Twelve cables and air lines, which pack to 16.6 mm across, pass through the middle of a robot's elbow motor, whose hollow shaft has a 24 mm bore and turns at up to 6,000 rpm. This piece keeps them off the shaft. It is held at one end in a flange and turns at the other in a plastic eye, both made to suit its outside; measured from the flange's seat, it begins 4 mm in front, the shaft ends 158 mm behind and the eye lies from 168.6 to 171.6 behind, after which an end bush needs another 2.2 mm to grip. The joint bends through 162°, and 200 are needed a year.

Everything happens between a 16.6 mm bundle and a 24 mm bore, so the wall has to be thin and still stiff over a long span. Stainless tube of 22 x 1 mm gives a 20 mm bore, 3.4 over the bundle, and leaves 1 mm all round to the spinning shaft. A 2 mm wall at the same outside would leave the cables only 1.4 mm in all. A plastic tube with so thin a wall would sag more easily toward the shaft.

The length follows from the supports: 4 mm in front of the seat, 171.6 to the far side of the eye and 2.2 for the bush make 177.8. I saw it to 179.

It is plain stock with square ends. There are no holes or threads, as the flange is bonded on. The ends are brushed after sawing, and bushes cover both edges where the cables leave.

The part in CadQuery (millimetres):

```python
"""J3 cable tube."""

import cadquery as cq

TUBES = {"J1": (32, 101, 9.5), "J2": (22, 210, 5.5), "J3": (22, 179, 5.5), "J4": (19, 82, 5.5)}
TUBE_WALL = 1
TUBE_SOCKET = 4

axis = "J3"

d, length, _ = TUBES[axis]

result = (
    cq.Workplane("XY", origin=(0, 0, TUBE_SOCKET - length))
    .circle(d / 2)
    .circle(d / 2 - TUBE_WALL)
    .extrude(length)
)
```
